The fixed half of a swivelling vise carries one gripping face, guides the moving jaw's 49.9 mm ram and anchors its nut. With heights from the swivel base's top and distances from the swivel axis, it turns in a 120 mm bore, 10 mm deep, held by two M12 bolts 53 mm to the sides, whose 29 mm wide shoes bear on it 24.5 to 31 mm out and 8 mm up; the ram's axis is 47 mm up, a 10×28 mm key stands 43 mm ahead, and the fully open ram's tail is 23 mm ahead. The gripping face lies 90 mm ahead, with a 115×20×10 mm insert topped at 162 mm and a 30×48×17.7 mm pipe jaw centred at 113 mm; the nut's 64.8 mm flange pulls forward 82 mm behind, a 65 mm cap closes the rear, and 4,000 a year must bear 14 kN at mid-insert and light hammering.

Hammering and a long guided bore point to ductile iron, sand cast with a core and parted in its plane of symmetry. Only the fits, the holes, the end faces and the hammering flat are machined.

The hardest place is under the ram's mouth. I put the mouth 3 mm behind the gripping face, so 64 mm of ram stay guided when open. The load there is 14 x 105 / 64 = 23 kN, and a 26 mm wide rib from the foot props it. The lip's edge remains the weak spot, to be tested.

The barrel is 75 mm wide round a 50 mm bore, which leaves at least 11.5 mm beside it. One 65 mm counterbore, 20 mm deep, takes both flange and cap. The nut's two set screws enter 35° off the vertical, where the square barrel is 13 mm thick.

Below, a 119.6 mm spigot centres the foot. It is notched for the shoes, with pockets for their heels. The flat on top measures about 72 x 85 mm.

CAD program (build123d, mm):

```python
"""Body. y = 0 is the gripping face, 90 ahead of the swivel axis, and the iron lies toward -y; z = 0 is the bench, 38 below the swivel base's top."""

from math import hypot, radians, tan
from build123d import *

AXIS_Z, JAW_TOP = 85, 200  # screw and jaws above the bench
GRIP_Y = 90  # the fixed gripping face, ahead of the swivel axis
STOCK, DRAFT = 2, 1.5  # on the castings
INSERT_W = 115
INSERT_H = 20
INSERT_T = 10
INSERT_Z = JAW_TOP - INSERT_H / 2
INSERT_SCREWS = [(-30, 0), (30, 0)]
PIPE_W = 30
PIPE_R = 3
PIPE_H, PIPE_Z = 48, 151  # a tube of 76.2 mm outside clears the ram by 3
PIPE_SEAT = 18
PIPE_PLAY = 0.5
TAPPED = {5: (4.2, 9, 11), 6: (5, 10.5, 13)}  # tap drill, depth of thread, depth of hole; all screws go in with thread locker
HEAD_W, HEAD_FACE, THROAT_R, BACK_R = 111, 1, 3.5, 10
BODY_NECK = [(-13, 44, -84, 44, 36, 0.5, 2), (-13, 85, -84, 90, 36, 0.5, 2), (-13, 110, -86, 121, 36, 0.5, 2),
             (-13, 122, -70, 133, 36, 0.5, 4), (-13, 140, -58, 157, 36, 0.5, 5), (-13, 149, -54, 172, 36, 1, 6),
             (-12.5, 155, -51, 181, 37, 4, 7), (-11, 159, -46, 188, 44, 14, 7), (-8, 163, -38, 194, 54, 11, 7),
             (-4, 165.5, -22, 197.5, 61, 4, 2.5), (3, 167, 3, 198, 62, 2, 2)]
BARREL_W, BARREL_R, BARREL_FRONT, REAR = 75, 4, -35, -192
BELLY_Z, RIB_Z, SHOULDER_Z, SHOULDER_Y = 47, 118, 122.5, -160  # at the parting
ANVIL_W, ANVIL_Z, ANVIL_FRONT, ANVIL_REAR, ANVIL_COVE = 72, 128.5, -76, -166, 4
PANEL_Y, PANEL_Z, PANEL_L, PANEL_H, PANEL_DEPTH = -89.5, 94, 91, 34, 1
THROAT_D, MOUTH_D = 74, 69
MOUTH_Y, MOUTH_TAPER = -3, 4  # the mouth tapers forward to lengthen the ram's guide
KEEL_W, KEEL_Z, KEEL_Y, KEEL_LIP = 26, 42, -14, 52  # a rib from the foot props the mouth where the ram bears
FOOT_Z, FOOT_TOP, FOOT_D, FOOT_TOP_D, FOOT_COVE, FOOT_BLEND = 38, 56, 141, 130, 5, 2
LUG_X, LUG_TIP, LUG_FLARE = 72, 20, 25
LOCK_X, LOCK_Z, LOCK_HOLE, LOCK_SPOT = 53, 54, 13, 20
SPIGOT_H, SPIGOT_PLAY, NOTCH_X, NOTCH_L, NOTCH_W, NOTCH_R = 5, 0.4, 24, 42, 30, 4.5
POCKET_L, POCKET_Z = 11, 46  # 1.5 d clear of the lock bolt's axis; a pad's heel stays in its pocket as long as the nut is on its bolt
CAP_D, CAP_SEAT = 65, 20  # one counterbore takes the nut's flange and the cap
RELIEF_D, RELIEF = 52, 45  # the bore is eased at the rear, where the boring bar doesn't reach
BORE_D = 50
GROOVE_W = 10
KEY_Y = 43
KEY_L = 28
KEY_SCREW = -21
ANCHOR_AT, ANCHOR_ANGLES = 11.5, (35, -35)  # two set screws hold the flange from below, where the body's wall is 13 thick
ANCHOR_D = 8
LIP_D = 120
REAR_Y = GRIP_Y + REAR
ANCHOR_Y = REAR_Y + ANCHOR_AT
UP = (Align.CENTER, Align.CENTER, Align.MIN)
SLOPE, POINT = tan(radians(DRAFT)), tan(radians(20))  # of the draft, and of a drill's point


def facing(y, z, way=1):
    """A plane at y that looks along way * y, with its origin at height z."""
    return Plane((0, y, z), x_dir=(1, 0, 0), z_dir=(0, way, 0))


def anchors(radius):
    """The places of the nut's screws on a plane that faces +y, each looking outward from that radius."""
    return [Rot(0, 0, angle) * Rot(-90, 0, 0) * Pos(0, 0, radius) for angle in ANCHOR_ANGLES]


def outline(*corners):
    """A polygon; a third number rounds that corner."""
    with BuildSketch() as shape:
        Polygon(*[c[:2] for c in corners], align=None)
        for x, y, radius in (c for c in corners if len(c) == 3):
            fillet(shape.vertices().sort_by_distance((x, y, 0))[0], radius)
    return shape.sketch


def turned(*corners):
    """A solid about z, from the (radius, z) corners of its profile."""
    with BuildPart() as solid:
        with BuildSketch(Plane.XZ):
            add(outline(*corners))
        revolve(axis=Axis.Z)
    return solid.part


def boss(*corners):
    """A round boss of a casting that parts at x = 0. Its face at z = 0 carries stock, ridged along the parting for draft."""
    r, root = corners[-1][0], corners[0][1]
    with BuildPart() as solid:
        add(turned((0, root), *corners, (r, 2 * STOCK), (0, 2 * STOCK)))
        with BuildSketch(Plane.XZ):
            Polygon((0, STOCK + r * SLOPE), (2 * r, STOCK - r * SLOPE), (2 * r, 2 * root), (-2 * r, 2 * root), (-2 * r, STOCK - r * SLOPE), align=None)
        extrude(amount=2 * r, both=True, mode=Mode.INTERSECT)
    return solid.part


def tapped(d, core, thread, depth):
    """A blind tapped hole below z = 0, with the drill's point."""
    return turned((0, 0), (d / 2, 0), (d / 2, -thread), (core / 2, -thread), (core / 2, -depth), (0, -depth - core / 2 * POINT))


def neck_section(y0, z0, y1, z1, half, bulge, crown):
    length = hypot(y1 - y0, z1 - z0)
    throat, back = (half, half * SLOPE), (half, length - crown)
    with BuildSketch(Plane((0, y0, z0), x_dir=(-1, 0, 0), z_dir=(0, z1 - z0, y0 - y1))) as section:
        with BuildLine():
            Line((0, 0), throat)
            SagittaArc(back, throat, bulge)
            TangentArc((0, length), back, tangent=(1, -SLOPE))
            mirror(about=Plane.YZ)
        make_face()
        fillet(section.vertices().group_by(Axis.Y)[-2], BACK_R)
        fillet(section.vertices().group_by(Axis.Y)[1], THROAT_R)
    return section.sketch.face()


def jaw_neck(rows):
    """The neck of a jaw rises from its belly, bends toward the work and spreads into the head."""
    rows = [rows[0], *([a + (b - a) * t for a, b in zip(p, q)] for p, q in zip(rows, rows[1:]) for t in (0.25, 0.75)), rows[-1]]
    end, face = HEAD_W / 2, -HEAD_FACE - HEAD_W / 2 * SLOPE
    with BuildPart() as neck:
        loft([neck_section(*row) for row in rows])
        with BuildSketch():
            Polygon((0, -HEAD_FACE), (-end, face), (-end, REAR), (end, REAR), (end, face), align=None)
        extrude(amount=2 * JAW_TOP, mode=Mode.INTERSECT)
    return neck.part


def jaw_seats():
    """What is machined out of either jaw for its insert and its pipe jaw."""
    with BuildPart() as seats:
        with Locations((0, 0, JAW_TOP - INSERT_H)):
            Box(INSERT_W, 2 * INSERT_T, 2 * INSERT_H, align=UP)
        with Locations(facing(-INSERT_T, INSERT_Z)), Locations(*INSERT_SCREWS):
            add(tapped(6, *TAPPED[6]))
        with BuildSketch(facing(-PIPE_SEAT, PIPE_Z)):
            RectangleRounded(PIPE_W + PIPE_PLAY, PIPE_H + PIPE_PLAY, PIPE_R + PIPE_PLAY / 2)
        extrude(amount=PIPE_SEAT)
        with Locations(facing(-PIPE_SEAT, PIPE_Z)):
            add(tapped(5, *TAPPED[5]))
    return seats.part


def body_barrel():
    """The square barrel with its sunk side panels, and the anvil on top."""
    tail, anvil = REAR - STOCK - 0.6, ANVIL_Z + STOCK + 1
    with BuildPart() as barrel:
        with BuildSketch(Plane.YZ):
            add(outline((BARREL_FRONT, RIB_Z), (SHOULDER_Y + 4, RIB_Z), (SHOULDER_Y - 4, SHOULDER_Z), (tail, SHOULDER_Z, BARREL_R + 2),
                        (tail, BELLY_Z, BARREL_R + 2), (BARREL_FRONT, BELLY_Z)))
        extrude(amount=BARREL_W / 2, taper=DRAFT)
        fillet(barrel.faces().sort_by(Axis.X)[-1].edges(), BARREL_R)
        with BuildSketch(Plane.YZ.offset(BARREL_W / 2)), Locations((PANEL_Y, PANEL_Z)):
            RectangleRounded(PANEL_L, PANEL_H, 2)
        extrude(amount=-PANEL_DEPTH, taper=30, mode=Mode.SUBTRACT)
        with BuildSketch(Plane.YZ):
            add(outline((ANVIL_FRONT + 2, RIB_Z - 5), (ANVIL_FRONT + 2, ANVIL_Z - 2), (ANVIL_FRONT - 9, anvil), (ANVIL_REAR, anvil),
                        (ANVIL_REAR - 1, SHOULDER_Z + 0.2, ANVIL_COVE), (ANVIL_REAR - 10, SHOULDER_Z - 1), (ANVIL_REAR - 10, RIB_Z - 5)))
        extrude(amount=ANVIL_W / 2, taper=DRAFT)
        mirror(about=Plane.YZ)
    return barrel.part


def body_foot():
    """The round foot about the swivel axis, with a lug for each lock."""
    spigot, side = FOOT_Z - SPIGOT_H, BARREL_W / 2 - 0.3
    with BuildPart() as foot:
        with Locations(Pos(0, 0, spigot) * Rot(180, 0, 0)):
            add(boss((FOOT_TOP_D / 2 - 2.5, spigot - FOOT_TOP - 8), (FOOT_TOP_D / 2, spigot - FOOT_TOP), (FOOT_D / 2, -SPIGOT_H), (FOOT_D / 2, STOCK - SPIGOT_H), (LIP_D / 2 + STOCK, 1.5)))
        with BuildSketch(Plane.XY.offset(FOOT_Z - STOCK - 0.5)):
            root = LUG_TIP / 2 + 12 * tan(radians(LUG_FLARE))
            add(outline((LUG_X - 12, -root), (LUG_X, -LUG_TIP / 2, 2), (LUG_X, LUG_TIP / 2, 2), (LUG_X - 12, root)))
            mirror(about=Plane.YZ)
        extrude(amount=25)
        with BuildSketch(Plane.XZ):  # its top blends into the barrel's sides
            add(outline((side, FOOT_TOP + 0.5, FOOT_COVE), (FOOT_D, FOOT_TOP + 0.5 - (FOOT_D - side) * SLOPE), (FOOT_D, AXIS_Z), (side, AXIS_Z)))
            mirror(about=Plane.YZ)
        extrude(amount=FOOT_D, both=True, mode=Mode.SUBTRACT)
        outer = lambda e: abs(e.center().X) > side + FOOT_COVE + 1
        fillet(foot.edges().filter_by(GeomType.HYPERBOLA).filter_by(outer).group_by(Axis.Z)[-1], FOOT_BLEND)  # where the lugs leave the cone
        fillet(foot.edges().filter_by(outer).filter_by_position(Axis.Z, FOOT_TOP - 1, AXIS_Z), 1.5)
    return foot.part


def body_keel():
    front, rear, top = MOUTH_Y + STOCK + 0.5, 2 * KEEL_Y, AXIS_Z - BORE_D / 4
    with BuildPart() as keel:
        with BuildSketch(Plane.YZ):
            add(outline((front, top), (rear, top), (rear, KEEL_Z), (KEEL_Y, KEEL_Z, 5), (front, KEEL_LIP)))
        extrude(amount=KEEL_W / 2, taper=DRAFT)
        fillet(keel.faces().sort_by(Axis.X)[-1].edges(), 2)
        mirror(about=Plane.YZ)
    return keel.part


def body_casting():
    """The body as moulded, with machining stock and without its core; it parts at x = 0."""
    with BuildPart() as casting:
        add(jaw_neck(BODY_NECK))
        with BuildSketch(facing(0, AXIS_Z, -1)):  # the throat is round underneath
            Rectangle(HEAD_W, AXIS_Z, align=(Align.CENTER, Align.MAX))
            Circle(THROAT_D / 2, mode=Mode.SUBTRACT)
        extrude(amount=-REAR, mode=Mode.SUBTRACT)
        add([body_barrel(), body_keel()])
        with Locations((0, -GRIP_Y, 0)):
            add(body_foot())
        fillet(casting.edges(Select.NEW).filter_by_position(Axis.Y, REAR, -GRIP_Y - BARREL_W / 2), FOOT_BLEND)
        with Locations(facing(MOUTH_Y, AXIS_Z)):
            add(boss((MOUTH_D / 2 + 1, -19), (MOUTH_D / 2, -MOUTH_TAPER - 0.5, 3), (MOUTH_D / 2 - MOUTH_TAPER - 1.5, 1)))
    return casting.part


with BuildPart() as body:
    add(body_casting())
    add(jaw_seats(), mode=Mode.SUBTRACT)
    with Locations((0, ANVIL_FRONT, ANVIL_Z)):  # the anvil, left bright
        Box(INSERT_W, INSERT_W, 10, align=(Align.CENTER, Align.MAX, Align.MIN), mode=Mode.SUBTRACT)
    with Locations(facing(REAR, AXIS_Z, -1)):  # rear face, bore and counterbore
        Box(INSERT_W, INSERT_W, 10, align=UP, mode=Mode.SUBTRACT)
        CounterBoreHole(RELIEF_D / 2, CAP_D / 2, CAP_SEAT, RELIEF)
    with Locations(facing(MOUTH_Y, AXIS_Z)):
        Cylinder(MOUTH_D / 2 + 3, 10, align=UP, mode=Mode.SUBTRACT)
        CounterSinkHole(BORE_D / 2, BORE_D / 2 + 0.5, counter_sink_angle=90)
    with BuildSketch(), Locations((0, KEY_Y - GRIP_Y)):  # the key's slot and screw
        SlotOverall(KEY_L, GROOVE_W, rotation=90)
    extrude(amount=AXIS_Z, mode=Mode.SUBTRACT)
    with Locations(Pos(0, KEY_Y + KEY_SCREW - GRIP_Y, FOOT_Z - SPIGOT_H) * Rot(180, 0, 0)):
        add(tapped(5, *TAPPED[5]), mode=Mode.SUBTRACT)
    with Locations(facing(ANCHOR_Y - GRIP_Y, AXIS_Z)), Locations(*anchors(0)):
        Cylinder(ANCHOR_D / 2, CAP_D, align=UP, mode=Mode.SUBTRACT)
    with BuildSketch(Plane((0, -GRIP_Y, FOOT_Z))):  # the foot's face, round the spigot and in its notches for the pads
        Circle(LUG_X + 5)
        Circle((LIP_D - SPIGOT_PLAY) / 2, mode=Mode.SUBTRACT)
        with GridLocations(2 * NOTCH_X + NOTCH_L, 0, 2, 1):
            RectangleRounded(NOTCH_L, NOTCH_W, NOTCH_R)
    extrude(amount=-FOOT_Z, mode=Mode.SUBTRACT)
    with BuildSketch(Plane((0, -GRIP_Y, POCKET_Z))), GridLocations(2 * NOTCH_X + POCKET_L, 0, 2, 1):
        RectangleRounded(POCKET_L, NOTCH_W, NOTCH_R)
    extrude(amount=-POCKET_Z, mode=Mode.SUBTRACT)
    split(bisect_by=Plane.XY.offset(FOOT_Z - SPIGOT_H))
    with Locations((0, -GRIP_Y, LOCK_Z)), GridLocations(2 * LOCK_X, 0, 2, 1):
        Cylinder(LOCK_SPOT / 2, 10, align=UP, mode=Mode.SUBTRACT)
        Hole(LOCK_HOLE / 2, LOCK_Z - FOOT_Z)

result = body.part
```
